- A slider's dust strip has to pass through the moving carriage. Four of these guides carry it: two lift it, two press it down again.
- Strip: stainless steel, 32 mm wide, 0.1 mm thick, drawn just taut.
- Between a pressing and a lifting guide, 40 mm apart, the strip climbs 9.5 mm over a length of 35.5 mm, a slope of about 15°.
- Seats: aluminium pockets with round ends, 31.3 × 6.3 mm and at least 1.8 mm deep. The strip's contact line lies 3.5 mm from the pocket floor. The guides are glued in, as nothing else keeps them there while the strip is off.
- Sliding speed 500 mm/s, dry, in dusty air, for 8,000 km.
- The strip must not be scratched or creased.
- 400 a year, with no budget for a mould.

A thin steel strip sliding dry calls for a plastic that wears before the strip does. PA12 is suitable, and printing it from powder makes 400 small pieces a year without a mould.

The foot is a flat bar with round ends, 31 × 6 × 2 mm, which drops into the pocket with 0.3 mm of play and is held there by the glue.

On it stands a crown 1.5 mm high, which brings the top to the required 3.5 mm. The crown is an arc of 3.75 mm radius across the 6 mm width. Its flanks fall away at about 53° at the edges, far steeper than the strip's 15°, so the strip bends over the rounded top and not over the long edges.

The crown is 25 mm long and stops where the foot's round ends begin. The shape is the same from both sides, so one piece lifts or presses. Wear over the full distance has to be tested.

The part in CadQuery (millimetres):

```python
"""Strip guide."""

import cadquery as cq

GUIDE_L, GUIDE_W, GUIDE_T, GUIDE_CROWN = 31, 6, 2, 1.5

crown = (
    cq.Workplane("XZ")
    .moveTo(-GUIDE_W / 2, GUIDE_T)
    .threePointArc((0, GUIDE_T + GUIDE_CROWN), (GUIDE_W / 2, GUIDE_T))
    .close()
    .extrude((GUIDE_L - GUIDE_W) / 2, both=True)
)

guide = (
    cq.Workplane("XY")
    .slot2D(GUIDE_L, GUIDE_W, 90)
    .extrude(GUIDE_T)
    .union(crown)
)

result = guide
```
